The head plate of a box column sticks out past the column's side walls, and a boom is screwed on top of it. Brackets under the overhang keep it from bending. This one stands on the side wall, 265 mm from the wall's middle; each column has four, so 240 a year.

Measured from the wall and from the head plate's underside:
- The head plate reaches 80 mm out.
- Its M20 screws are 35 mm out, at 137 and 412 mm from the wall's middle. Each pulls with up to 11 kN.
- The wall is 10 mm thick and should not be pressed in at one point.
- Below the head plate the wall is free for 600 mm.
- The column weighs 800 kg. It is craned upright by slings at these brackets, and two of the four may have to carry it.

The bracket stands between two screws, whose pull at their lever gives up to 2 x 11 kN x 35 mm = 0.77 kN m. The bracket turns this into a force across the thin wall, so length helps. At 455 mm the force near its lower end is about 0.77 / 0.30 = 2.6 kN.

It is a gusset of 20 mm S235 plate, laser-cut and welded to wall and head plate. The top is 76 mm wide, which leaves 4 mm of the overhang for the weld. Lower down the load is small, so the back curves in to 36 mm and ends in a rounded corner.

The bracket has no hole for the crane. With a 38 mm hole in its middle, 78 mm below the head plate, the plate would reach 45 mm farther out than the hole's middle, so a sling led up to the hook would bend round the plate's edge, which may cut it. A shackle wouldn't help: toward the plate's edge the bracket runs on for about 80 mm from there, and a 2 t bow shackle is only some 50 mm long inside. Its bow would be levered against the bracket's outer edge, with the sling squeezed between them.

So each sling gets an M20 swivel lifting eye for 1 t or more, one beside each bracket. It is screwed from above into the head plate's outer thread at 137 mm, which is free until the boom is put on. The threads at 412 mm stay empty, as on one side of the column a locating pin stands only 43 mm from them, where an eye must turn freely. If two eyes carry the column, each bears 3.9 kN, or 5.5 kN with the slings at 45 degrees. An eye for 1 t may bear 9.8 kN, and the boom's screws pull harder at the head plate, with up to 11 kN each.

The part in OpenSCAD (millimetres):

```openscad
// Side knee, drawn upside down: x runs out from the wall, y down from the head plate's underside. The foot is its wide top.

$fn = 360;

COLUMN_D = 540;
HEAD_FLANGE = [920, 700];
RIB_T = 20;
KNEE_H = 455;

foot = (HEAD_FLANGE[1] - COLUMN_D) / 2 - 4;
waist = 36;
height = KNEE_H;

function xy(c) = [c[0], c[1]];
function unit(v) = v / norm(v);

// The arc of radius r that rounds corner p between its neighbours a and b
function arc(a, p, b, r) =
    let (
        u = unit(a - p),
        v = unit(b - p),
        half = acos(u * v) / 2,
        centre = p + unit(u + v) * r / sin(half),
        start = p + u * r / tan(half) - centre,
        from = atan2(start[1], start[0]),
        sweep = sign(cross(v, u)) * (180 - 2 * half),
        steps = ceil($fn * abs(sweep) / 360)
    )
    [for (i = [0 : steps]) centre + r * [cos(from + sweep * i / steps), sin(from + sweep * i / steps)]];

// A polygon; a third number at a corner is its radius.
module outline(corners) {
    n = len(corners);
    polygon([
        for (i = [0 : n - 1])
            let (c = corners[i])
            each len(c) > 2
                ? arc(xy(corners[(i + n - 1) % n]), xy(c), xy(corners[(i + 1) % n]), c[2])
                : [c]
    ]);
}

// No hole for the crane: its sling would bend round the head plate's edge. Lifting eyes in the head plate take the slings
module gusset() {
    linear_extrude(height = RIB_T)
        outline([
            [0, 0],
            [foot, 0],
            [foot, 0.3 * height, 300],
            [waist, 0.66 * height, 300],
            [waist, height, 0.7 * waist],
            [0, height]
        ]);
}

gusset();
```
